A 24 V battery of 9.5 kg sits low in a driverless vehicle and is lifted straight out for exchange. This part keeps its foot in place; a strap over the top holds it down.
- Battery: 165 x 250 mm, 210 high, vertical corners of radius 8. Datum: its centre.
- Stands on a flat steel base plate that has a 110 x 190 mm window, also centred there. On one side, two wheel wells cut the plate away too: beyond 66 mm from the centre along the 165 mm direction, wherever it is more than 80 mm from the centre along the 250 mm direction.
- The strap's two 6 mm rods rise at 138 mm from the centre, along the 250 mm direction.
- Braking at about 1.1 m/s², and knocks from uneven floors.
- The battery must drop in by its handles without being aimed exactly.
- 100 a year.

Braking pushes with only 9.5 x 1.1 = 10 N, so the part is a locator more than a support. A shallow pan of 2 mm DC01 does it, laser cut and folded up on four sides, then welded to the base plate.

Inside it measures 172 x 257 mm, which leaves 3.5 mm all round the battery for lowering it by hand. The sides rise to 25 mm: enough to catch the foot, low enough to see over. Along the long direction the pan's outer face lies 130.5 mm from the centre, 4.5 mm clear of the strap rods.

The folds stop short of the corners, so they don't foul each other on the press brake and no corner needs a seam. The floor bridges the window in the base plate. Two of its corners reach over the wheel wells, by 22 x 50 mm each; the weld stops at the wells' edges.

CAD program (build123d, mm):

```python
"""Battery tray."""

from functools import cache
from build123d import *

BATTERY = (165, 250, 210)
PAN_T = 2


def folded(middle, t, radius):
    """The section of a bent sheet, from the corners of its middle line and the inside radius."""
    with BuildSketch() as section:
        with BuildLine():
            FilletPolyline(*middle, radius=radius + t / 2)
        trace(line_width=t)
    return section.sketch


def pan(length, width, height, t):
    """A sheet with four sides folded up round a room of length x width."""
    for plane, across, along in ((Plane.XZ, length, width), (Plane.YZ, width, length)):
        side = (across + t) / 2
        extrude(plane * folded([(-side, height), (-side, t / 2), (side, t / 2), (side, height)], t, t), along / 2 - t - 1, both=True)


@cache
def make_battery_tray():
    with BuildPart() as tray:
        pan(BATTERY[0] + 7, BATTERY[1] + 7, 25, PAN_T)
    return tray.part


result = make_battery_tray()
```
